- Joins a mower's plastic cutting disc to its motor shaft, true enough to run at 2,500 rpm.
- Datum: the shaft's axis and the disc's upper face, which is flat and free to 46 mm across.
- Shaft: 8 mm, ending level with the datum, with a flat 3 mm from its axis over the last 9.5 mm and an M4 thread in its end.
- The motor's boss, 22 mm across, begins 10.5 mm above the datum and stands still.
- So do the heads of the motor's three fixing screws, which begin 6.4 mm above the datum, 13 to 21 mm from the axis.
- Disc: 3 mm thick here, with a 12.2 mm centre hole and three 4.3 mm holes 11 mm from the axis. M4 x 8 screws come from below.
- Torque 0.15 N m, 0.35 at peak, with knocks from stones.
- Wet grass; the disc comes off for replacement several times.
- One a mower, 30,000 a year.

Threads that are used again and a driving flat both want metal, and at this number a die casting gives the shape in one shot. A380 it is, with only the three M4 threads cut afterwards.

The flange is 36 mm across, inside the disc's flat seat, and 5 mm thick. An M4 x 8 screw through the 3 mm disc fills exactly those 5 mm of thread. Below it a 12 mm spigot centres the disc in its 12.2 mm hole and ends level with the disc's underside.

The bore has the shaft's flat and opens upward by 0.6 degrees for the core. At 0.35 N m the edge of the flat would press with about 17 MPa over the full 9 mm, but with this draft it bears only near the foot. Over 1 mm that makes 150 MPa, close to the 160 or so at which A380 yields, so the flat should not carry the torque alone. The spigot's floor, 3 mm thick, takes an M4 screw into the shaft's end, which clamps the hub axially. Tightened to 1.1 N m it pulls with about 1.4 kN, and at a friction of 0.15, 3 mm from the axis, the shaft's end then holds 0.6 N m. That leaves the flat only the harder knocks, which may bed its edge in a little.

A neck of 16 mm carries the bore up to 9 mm, so that it ends within the shaft's 9.5 mm flat. That leaves 1.5 mm to the motor's boss. The flange passes 1.4 mm under the heads of the motor's screws, so it can't grow much thicker.

The model, in FreeCAD:

```python
"""Disc hub. z = 0 is the plane of the disc's blades; the brief's datum, the disc's upper face, lies at z = DISC_TOP, and the motor is above it."""

import math
import FreeCAD as App
import Part
from FreeCAD import Vector

PIN_DRAFT = 0.6
DISC_SCREW_R = 11
DISC_TOP = 14.5


def half_section(points):
    """A half section (radius, z) to revolve about z."""
    points = [Vector(r, 0, z) for r, z in points]
    return Part.Face(Part.makePolygon(points + points[:1]))


def round_about(count, radius, start=0.0):
    return [(radius * math.cos(a := math.radians(start + 360 * k / count)), radius * math.sin(a)) for k in range(count)]


def flatted(d, flat, z0, z1, draft=0.0):
    """A shaft or bore with one flat, toward +x."""
    slope = math.tan(math.radians(draft))
    shaft = Part.makeCone(d / 2, d / 2 - (z1 - z0) * slope, z1 - z0, Vector(0, 0, z0))
    top = z1 + 1
    points = [Vector(flat, -d, z0), Vector(d, -d, z0), Vector(d, -d, top), Vector(flat - (top - z0) * slope, -d, top)]
    block = Part.Face(Part.makePolygon(points + points[:1])).extrude(Vector(0, 2 * d, 0))
    return shaft.cut(block)


tapped = True

hub = half_section([(2.15, DISC_TOP - 3), (5.9, DISC_TOP - 3), (6, DISC_TOP), (18, DISC_TOP), (17.85, DISC_TOP + 5), (8, DISC_TOP + 5), (7.8, DISC_TOP + 9), (2.15, DISC_TOP + 9)]).revolve(Vector(0, 0, 0), Vector(0, 0, 1), 360)
hub = hub.makeFillet(1, [e for e in hub.Edges if isinstance(e.Curve, Part.Circle) and abs(e.Curve.Radius - 8) < 1e-3])
hub = hub.cut(flatted(8.04, 3.02, DISC_TOP, DISC_TOP + 10, -PIN_DRAFT))
if tapped:
    for x, y in round_about(3, DISC_SCREW_R, 30):
        hub = hub.cut(Part.makeCylinder(2, 7, Vector(x, y, DISC_TOP - 1)))

result = hub
Part.show(result)
```
